- What it does: holds a rubber bumper that ends the travel of a tool head along a beam. Two work together at each end, so four a year.
- Mounting: the end face of an aluminium bar, 40 mm deep and 70 mm high, with M6 threads 18 mm above and below its middle. At one end of the beam a 40 x 60 mm packer lies between.
- Bumper: 20 mm diameter, with an M6 stud 6 mm long. Its axis must be 62 mm in front of the middle of the bar's end face, at the same height, to meet the head's edge.
- Force: 270 N on each bumper, along the beam, if the motor drives the head into the stops at its peak.
- Surroundings: splashes of water and slurry.

The head pushes the plate away from the bar, so the part is a short cantilever from its screws, 62 mm behind the bumper's axis. At 270 N that is 16.7 N·m. A plate 60 mm high and 7.94 mm thick, less its two screw holes, has a section modulus of about 490 mm³ and sees 34 MPa, so a flat plate will do and nothing needs bending or welding.

The thickness also suits the bumper: its 6 mm stud screws into a tapped hole and doesn't come through the far side.

I laser-cut it from 304 because it stays bare in a splashed place. The outline is 94 x 60 mm with 5 mm corners. It covers the bar's full 40 mm depth and ends 12 mm beyond the bumper's axis. Two 6.6 mm clearance holes match the bar's threads. The plate is symmetrical about its mid-height, so one part serves both ends of the beam.

CAD program (CadQuery, mm):

```python
"""End stop, drawn lying flat: on the machine x runs to the rear, y up and z along the beam. Its origin is in line with the middle of the bar's end face."""

import cadquery as cq

PLATE_8 = 7.94
CLEARANCE = {3: 3.4, 4: 4.5, 5: 5.5, 6: 6.6, 8: 9}
BAR_T = 40
BAR_FRONT = 538
RAIL_SEAT = 2
STOP_SCREW_Z = (-18, 18)
STOP_H = 60
STOP_REACH = 94
X_GUIDE = dict(block=(44, 78, 30))  # size 20 rail
HEAD_Y = BAR_FRONT + RAIL_SEAT - X_GUIDE["block"][2]


def holes(d, points, depth):
    """A tapped hole has its thread's major diameter."""
    return cq.Workplane("XY").pushPoints(points).circle(d / 2).extrude(depth)


STOP_BUMPER_Y = HEAD_Y - 14

result = (
    cq.Workplane("XY")
    .center(BAR_T / 2 - STOP_REACH / 2, 0)
    .rect(STOP_REACH, STOP_H)
    .extrude(PLATE_8)
    .edges("|Z")
    .fillet(5)
    .cut(holes(CLEARANCE[6], [(0, v) for v in STOP_SCREW_Z], PLATE_8))
    .cut(holes(6, [(STOP_BUMPER_Y - BAR_FRONT - BAR_T / 2, 0)], PLATE_8))
)
```
